Three of these cross frames, 220 mm apart, shape the middle bay of a flooded underwater vehicle and carry its load; with four vehicles that makes 12 a year. From the hull's axis (y across, z up) each must meet: the fairing, 523 mm inside, with M5 screws 20° above and below the horizontal on both sides; 8 mm tie rods at (±150, 46), which clamp foam blocks between the frames above z = 17; an instrument housing 156 mm across at (0, −70), with M6 fixings at (±92, −70); beams for drop weights, fixed by 6 mm screws or dowels at (±15, −178); trim weights on M6 at (±30, −215); and 26 mm grommets, 20 mm long, at (±165, −40), (±135, −5) and (105, −175). Two lifting beams, 16 wide and 32 high, pass at (±70, 194). Trapped air must escape along the crown. A snatch loads a frame with up to about 450 N. Storage down to −20 °C.

Polyethylene doesn't corrode, and at about 0.95 kg a litre it costs no buoyancy. Plate 20 mm thick suits the grommets and leaves 7.5 mm on each side of the M5 threads in the rim, which run 17 mm deep because plastic holds a screw poorly. Outline and windows are cut in one setup.

The housing's hole is 157.2 mm, centred 0.6 mm high, so that the housing rests on the bottom and all the play lies on top. From 20 to −20 °C the hole shrinks about 1 mm more than aluminium does, so a close hole would grip.

Above the tie rods a large window leaves a rim of 30.5 mm and lets the lifting beams through; two 80 mm holes lighten the lower half. A notch 12 mm wide at the crown passes the air. All three frames have every hole, so they are interchangeable.

The part in FreeCAD (millimetres):

```python
"""Bay frame."""

import math
import FreeCAD as App
import Part
from FreeCAD import Vector

HULL_R = 266.5
WALL = 5
FRAME_T, FRAME_RIM = 20, 30
SCREW_ROW = 20  # degrees above and below the horizontal
AIR_WAY = 12
BAY_WINDOW = (160, -110, 80)
CABLE_HOLE = 26
BATTERY_RUN, NOSE_RUN, RELEASE_RUN = (165, -40), (135, -5), (105, -175)  # where the long cables pass the frames
CHARGE_RUN = (-135, -5)
PAYLOAD_PLAY = 1.2  # at -20 C the frame has shrunk by 1.0 more than what it holds
TRIM_Z = -215
TRIM_PITCH = 60
TIE_D, TIE_Y, TIE_Z, WINDOW_Z = 8, 150, 46, 64  # tie rods and the frames' upper windows
WINDOW_BAY, BAY_SILL = 210, 32  # between the rods a window reaches down to its sill
TUBE_D = 156
PAYLOAD_Z = -70
PAYLOAD_LUG_R = 92
BEAM_Z = -178
BEAM_PITCH = 30
PITCH = {3: 0.5, 4: 0.7, 5: 0.8, 6: 1, 8: 1.25, 10: 1, 12: 1.5, 16: 1.5}
CLEARANCE = {3: 3.4, 4: 4.5, 5: 5.5, 6: 6.6, 8: 9, 10: 11}
AFT = Vector(1, 0, 0)
SIDES = (-1, 1)


def bore(y, z, d):
    """A plain hole through the frame."""
    return Part.makeCylinder(d / 2, 2 * FRAME_T, Vector(-FRAME_T, y, z), AFT)


def prism(arc, *points):
    """A cutter through the frame, outlined by an arc (three points) and the corners from its end back to its start."""
    arc = [Vector(-FRAME_T, y, z) for y, z in arc]
    corners = [arc[2], *[Vector(-FRAME_T, y, z) for y, z in points], arc[0]]
    wire = Part.Wire([Part.Arc(*arc).toShape(), *Part.makePolygon(corners).Edges])
    return Part.Face(wire).extrude(AFT * (2 * FRAME_T))


def tap(angle, size, depth, start=0):
    """A blind thread that begins `start` under the outside of the hull, with the tap drill's run-out."""
    a = math.radians(angle)
    out = Vector(0, math.cos(a), math.sin(a))
    core, end = (size - PITCH[size]) / 2, HULL_R - start - depth
    floor = end - 2 * PITCH[size]
    thread = Part.makeCylinder(size / 2, depth + 0.5, out * end, out)
    drill = Part.makeCylinder(core, end - floor, out * floor, out)
    tip = Part.makeCone(core, 0, 0.6 * core, out * floor, out * -1)
    return thread.fuse([drill, tip])


def air_way():
    """The notch for air at the frame's crown."""
    r, z = AIR_WAY / 2, round(HULL_R) - WALL - 2
    return prism([(-r, z), (0, z - r), (r, z)], (r, z + 2 * FRAME_T), (-r, z + 2 * FRAME_T))


def upper_window():
    """The lightening window over the tie rods."""
    r = round(HULL_R) - WALL - FRAME_RIM
    y, half = math.sqrt(r**2 - WINDOW_Z**2), WINDOW_BAY / 2
    window = prism(
        [(y, WINDOW_Z), (0, r), (-y, WINDOW_Z)],
        (-half, WINDOW_Z),
        (-half, BAY_SILL),
        (half, BAY_SILL),
        (half, WINDOW_Z),
    )
    return window.makeFillet(12, [e for e in window.Edges if e.BoundBox.XLength > FRAME_T])


def make_bay_frame():
    ways = [
        (0, PAYLOAD_Z + PAYLOAD_PLAY / 2, TUBE_D + PAYLOAD_PLAY),
        (*NOSE_RUN, CABLE_HOLE),
        (*CHARGE_RUN, CABLE_HOLE),
        (*RELEASE_RUN, CABLE_HOLE),
    ]
    for side in SIDES:
        ways += [
            (side * BAY_WINDOW[0], *BAY_WINDOW[1:]),
            (side * BATTERY_RUN[0], BATTERY_RUN[1], CABLE_HOLE),
            (side * TIE_Y, TIE_Z, CLEARANCE[TIE_D]),
            (side * PAYLOAD_LUG_R, PAYLOAD_Z, 6),
            (side * TRIM_PITCH / 2, TRIM_Z, 6),
            (side * BEAM_PITCH / 2, BEAM_Z, CLEARANCE[6]),
        ]
    screws = [tap(a, 5, 17, start=WALL) for a in (SCREW_ROW, 180 - SCREW_ROW, 180 + SCREW_ROW, -SCREW_ROW)]
    disc = Part.makeCylinder(HULL_R - WALL, FRAME_T, Vector(-FRAME_T / 2, 0, 0), AFT)
    return disc.cut([upper_window(), air_way(), *[bore(*way) for way in ways], *screws])


result = make_bay_frame()
Part.show(result)
```
